The left side of a robot's head has a recess where a person's ear would be, and a dark panel is to fill it. The recess is an upright slot with round ends, 32.6 mm wide and 48.6 mm high. Its floor follows the head's curved skin 3.3 mm below the surface and is open in the middle, leaving a ledge round an opening of 28 by 44 mm. The head's half width here is about 73 mm. The panel carries no load, but it must keep rain out, stay below the skin and look like a separate piece from a few metres away. 50 a year.

Since the panel follows a doubly curved skin and only 50 are made, I print it in PA12 powder, then fill and paint it black. No mould would pay.

It measures 32 by 48 mm, so 0.3 mm of play is left all round for paint and adhesive. It is bonded to the ledge, which it overlaps by 2 mm; the closed bond line keeps the rain out without screws. The back lies at the ledge's depth of 3.3 mm. With 2.5 mm of thickness, the face ends 0.8 mm under the head's skin, so a small error of fit never leaves a proud edge.

A band 2 mm wide round the rim is lowered by another 1 mm. It draws a shadow line that sets the panel off from the head, and still leaves 1.5 mm of material over the ledge.

The part in build123d (millimetres):

```python
"""Ear inset left."""

import math
from bisect import bisect
from functools import cache
from itertools import accumulate
from types import SimpleNamespace as Sizes
from build123d import *

WALL = 2.5


def centred(*rows):
    return tuple((z, -half, half, front, back, full) for z, half, front, back, full in rows)


HEAD = centred((1566, 33, -68, 34, 2.1), (1600, 52, -81, 62, 2.2), (1640, 67, -90, 81, 2.3), (1690, 74, -94, 89, 2.4), (1774, 72, -91, 85, 2.3))
HEAD_DOME = 58
EAR, EAR_GROOVE = (18, 1688, 32), (2, 1)
EAR_SEAT = Sizes(play=0.3, depth=WALL + 0.8, ledge=2, t=1.2)  # an ear inset is bonded on a ledge in the skull
CUT = Mode.SUBTRACT
X, Y, Z = Vector(1, 0, 0), Vector(0, 1, 0), Vector(0, 0, 1)
FAR = 2000


def prism(face, axis, start=-FAR, end=FAR):
    """The face drawn out along an axis. Across x it is read as (y, z), across y as (x, z)."""
    plane = {"x": Plane.YZ.offset(start), "y": Plane.XZ.offset(-start), "z": Plane.XY.offset(start)}[axis]
    return Solid.extrude(plane * face, {"x": X, "y": Y, "z": Z}[axis] * (end - start))


def slot(start, end, width):
    a, b = Vector(*start), Vector(*end)
    along = (b - a).normalized() * (width / 2)
    across = Z.cross(along)
    return Face(Wire([Edge.make_line(a - across, b - across), Edge.make_three_point_arc(b - across, b + along, b + across), Edge.make_line(b + across, a + across), Edge.make_three_point_arc(a + across, a - along, a - across)]))


def section(z, x0, x1, y0, y1, full, arcs=2):
    curve = lambda v: math.copysign(abs(v) ** (2 / full), v)
    place = lambda t: Vector((x0 + x1) / 2 + (x1 - x0) / 2 * curve(math.cos(t)), (y0 + y1) / 2 + (y1 - y0) / 2 * curve(math.sin(t)), z)
    edges = []
    spans, sweep = 24 // arcs, 2 * math.pi / arcs
    for first in (math.pi / 4 + k * sweep for k in range(arcs)):
        fine = [place(first + k * sweep / 400) for k in range(401)]
        run = [0, *accumulate((b - a).length for a, b in zip(fine, fine[1:]))]
        spots = [(bisect(run, s := run[-1] * k / spans) - 1, s) for k in range(1, spans)]
        points = [fine[0], *(fine[i] + (fine[i + 1] - fine[i]) * ((s - run[i]) / (run[i + 1] - run[i])) for i, s in spots), fine[-1]]
        ways = [(place(t + 0.001) - place(t - 0.001)).normalized() * (run[-1] / spans) for t in (first, first + sweep)]
        edges.append(Edge.make_spline(points, ways, parameters=list(range(spans + 1)), scale=False))
    return Wire(edges)


def even(rows, fewest):
    """Rows at even steps, on curves that pass through the given ones and never overshoot them."""
    steps = [math.hypot(b[0] - a[0], max(abs(v - u) for u, v in zip(a[1:5], b[1:5]))) for a, b in zip(rows, rows[1:])]
    rates = [[(v - u) / h for u, v in zip(a, b)] for a, b, h in zip(rows, rows[1:], steps)]
    slopes = [rates[0], *([2 * p * q / (p + q) if p * q > 0 else 0 for p, q in zip(a, b)] for a, b in zip(rates, rates[1:])), rates[-1]]
    out, count = [], min(max(round(sum(steps) / 18), fewest), 26)
    for i in range(count):
        s, k = i * sum(steps) / (count - 1), 0
        while k < len(steps) - 1 and s > steps[k]:
            s, k = s - steps[k], k + 1
        t, h = s / steps[k], steps[k]
        out.append([(1 + 2 * t) * (1 - t) ** 2 * a + t * (1 - t) ** 2 * h * p + t * t * (3 - 2 * t) * b + t * t * (t - 1) * h * q for a, b, p, q in zip(rows[k], rows[k + 1], slopes[k], slopes[k + 1])])
    return out


@cache
def body(rows, wall=0.0, dome=0):
    """A smooth solid through the rows; with a wall, the room inside it, which runs past an open end. dome: the depth over which the top closes."""
    rows = [list(r) for r in rows]
    if wall:
        slope = lambda k, i: (rows[min(k + 1, len(rows) - 1)][i] - rows[max(k - 1, 0)][i]) / (rows[min(k + 1, len(rows) - 1)][0] - rows[max(k - 1, 0)][0])
        rows = [[r[0], *(r[i] + wall * math.hypot(1, slope(k, i)) * (1 if i % 2 else -1) for i in range(1, 5)), r[5]] for k, r in enumerate(rows)]
        rows[0][0] -= 1
        rows[-1][0] += -wall if dome else 1
    if dome:
        z, x0, x1, y0, y1, full = rows.pop()
        x, y = (x0 + x1) / 2, (y0 + y1) / 2
        rows += [[z - (dome - wall) * (1 - math.sqrt(1 - f * f)), x + (x0 - x) * f, x + (x1 - x) * f, y + (y0 - y) * f, y + (y1 - y) * f, full] for f in (1, 0.97, 0.93, 0.87, 0.8, 0.7, 0.6, 0.5, 0.4, 0.3, 0.2, 0.12)]
    slender = any(y1 - y0 > 2 * (x1 - x0) for _, x0, x1, y0, y1, _ in rows)
    return Solid.make_loft([section(*r, arcs=4 if slender else 2) for r in even(rows, 20 if dome else 10)])


def mirrored(left):
    """The right-hand piece that matches a left-hand one."""
    with BuildPart() as piece:
        add(mirror(left, Plane.YZ, mode=Mode.PRIVATE))
    return piece.part


def ear_face(by=0):
    return slot(EAR[:2], (EAR[0], EAR[1] + 16), EAR[2] - 2 * by)


@cache
def make_ear_inset(side):
    if side < 0:
        return mirrored(make_ear_inset(1))
    with BuildPart() as piece:
        add(body(HEAD, 0.8, HEAD_DOME) & prism(ear_face(), "x", 0))
        add(body(HEAD, EAR_SEAT.depth, HEAD_DOME), mode=CUT)
        add(prism(ear_face(-1).cut(ear_face(EAR_GROOVE[0])).face(), "x", 0).cut(body(HEAD, 0.8 + EAR_GROOVE[1], HEAD_DOME)), mode=CUT)
    return piece.part


result = make_ear_inset(1)
```
